A spray nozzle hangs on a stalk under a drone's arm and folds 80° inward for transport. This bracket holds the stalk's pivot.

Datum: the flat underside of the arm's 3 mm lid; z down, y along the pivot, and the stalk's axis at y 0.
- Three M3 countersunk screws come down through the lid, evenly spaced on a 25.5 mm circle about the stalk's axis. One lies straight outboard, square to the pivot.
- The pivot lies at z 14. The stalk's eye is 8 mm thick, from y −7 to y 1, with a 0.8 mm washer at y 1 to 1.8. An M5 screw from the −y side clamps its sleeve against this bracket.
- The eye has two lands that must meet a flat stop 8.5 mm above the pivot, one when plumb and one when folded.
- From 10.5 mm beyond the pivot the stalk is full width, 14 mm, and swings past the bracket.
- A knock of 50 N at the nozzle, 180 mm below the pivot.
- Spray and rain; 400 a year.

A knock puts 50 × 0.18 = 9 N·m on the stop, and 50 × 0.194 = 9.7 N·m on the three lid screws, 14 mm higher. With a flange 32 mm across, the most loaded screw sees about 280 N, which an M3 thread in 5 mm of aluminium holds. The material is 6061-T6.

Most of the shape is round: a flange 5 mm thick and a boss 19 mm across, reaching 22 mm down. So it is turned first. One milled step then takes away the boss on the eye's side. It leaves the stop face 8.5 mm above the pivot and an upright cheek at y 1.8, 7.7 mm thick and threaded M5 for the pivot screw.

The cheek's lower corners would stand 12.3 mm from the pivot, in the path of the stalk's shoulder at 10.5. A 4.5 mm chamfer, cut on the lathe, brings them within about 10 mm, and the stalk swings clear.

The model, in FreeCAD:

```python
"""Stalk foot. Here z points up from the lid's underside, so the pivot lies at z -14; x points outboard along the arm."""

import math
import FreeCAD as App
import Part
from FreeCAD import Vector

BLADE_T = 8
BLADE_WASHER = 0.8
STALK_D = 14
STALK_FOOT, STALK_BOSS, STALK_PCD, STALK_PIVOT = (32, 5), (19, 22), 25.5, 14
FOOT_STOP, FOOT_CHAMFER = 8.5, 4.5  # the foot's stop face over the pivot, and the chamfer that the eye's shoulder swings round
FOOT_CHEEK = BLADE_T + BLADE_WASHER - STALK_D / 2  # the face that the eye is pressed against, from the stalk's axis
STALK_SCREWS = [(STALK_PCD / 2 * math.cos(math.radians(a)), STALK_PCD / 2 * math.sin(math.radians(a))) for a in (0, 120, 240)]

(flange, t), (boss, h) = STALK_FOOT, STALK_BOSS
foot = Part.makeCylinder(flange / 2, t, Vector(0, 0, -t)).multiFuse([
    Part.makeCylinder(boss / 2, h - FOOT_CHAMFER - t, Vector(0, 0, FOOT_CHAMFER - h)),
    Part.makeCone(boss / 2 - FOOT_CHAMFER, boss / 2, FOOT_CHAMFER, Vector(0, 0, -h)),
]).removeSplitter()

foot = foot.cut(Part.makeBox(flange, boss + FOOT_CHEEK, h + FOOT_STOP - STALK_PIVOT, Vector(-flange / 2, -boss, -h)))  # room for the eye
for x, y in STALK_SCREWS:
    foot = foot.cut(Part.makeCylinder(3 / 2, t, Vector(x, y, -t)))
foot = foot.cut(Part.makeCylinder(5 / 2, boss / 2, Vector(0, FOOT_CHEEK, -STALK_PIVOT), Vector(0, 1, 0)))

result = foot.removeSplitter()
Part.show(result)
```
